An upright post joins an ultrasonic probe's hub to the clamp on a boom, and leads the probe's wires down to two cables. Heights count from the boom's axis. The split clamp is 30 mm tall, centred on zero, with an 18 mm bore in which the post turns for alignment but mustn't slide. The stainless steel hub's shoulder rests at +35 mm, and its 13.9 mm spigot reaches 8 mm down inside, pinned by a 2 mm dowel at +31 mm. A cap with the same size of spigot closes the foot. The assembly fixture needs a 2 mm hole at zero, in line with the dowel. The user must be able to read the probe's heading at the clamp's seam. Side load is 2 N, 171 mm up. Ten a year, indoors.

Everything here is round except the clocking, so the post is turned from polished stainless 304 tube, which brazes well to a steel hub.

The outside is 20 mm, necked to 18 mm over 30.2 mm. The 30 mm clamp sits in that neck with 0.2 mm to spare: it can turn, but the 1 mm shoulders stop it from sliding even when the clamp is eased. A 14 mm bore takes both spigots and leaves 2 mm of wall in the neck. The load gives 0.34 N m there, about 1 MPa, so handling sets the wall, not strength.

A V-line 0.3 mm deep runs from the neck to the top. The dowel hole and the fixture hole lie on the same line and are cut in the same set-up, so the heading that the user reads is the one to which the hub was pinned. The foot ends at -40 mm.

CAD program (CadQuery, mm):

```python
"""Stem."""

import cadquery as cq

LEAD_IN = 0.5
TEE_H = 30
TEE_PLAY = 0.2
STEM_D, STEM_FOOT, STEM_TOP = 20, -40, 35
STEM_WAIST = 18
STEM_BORE = 14
TICK_DEPTH = 0.3  # of the probe's zero line, which is read against the clamp's seam on the side away from the boom
DOWEL_D = 2
DOWEL_Z = 31
INDEX_Z = 0


r, waist, groove = STEM_D / 2, STEM_WAIST / 2, (TEE_H + TEE_PLAY) / 2
bore = STEM_BORE / 2

stem = (
    cq.Workplane("XZ")
    .polyline([
        (bore + LEAD_IN, STEM_FOOT),
        (r, STEM_FOOT),
        (r, -groove),
        (waist, -groove),
        (waist, groove),
        (r, groove),
        (r, STEM_TOP),
        (bore + LEAD_IN, STEM_TOP),
        (bore, STEM_TOP - LEAD_IN),
        (bore, STEM_FOOT + LEAD_IN),
    ])
    .close()
    .revolve(360, (0, 0, 0), (0, 1, 0))
)

tick = (
    cq.Workplane("XY", origin=(0, 0, groove))
    .polyline([(r - TICK_DEPTH, 0), (r + TICK_DEPTH, -2 * TICK_DEPTH), (r + TICK_DEPTH, 2 * TICK_DEPTH)])
    .close()
    .extrude(STEM_TOP - groove)
)

dowels = (
    cq.Workplane("YZ")
    .pushPoints([(0, DOWEL_Z), (0, INDEX_Z)])
    .circle(DOWEL_D / 2)
    .extrude(STEM_D)
)

result = stem.cut(tick).cut(dowels)
```
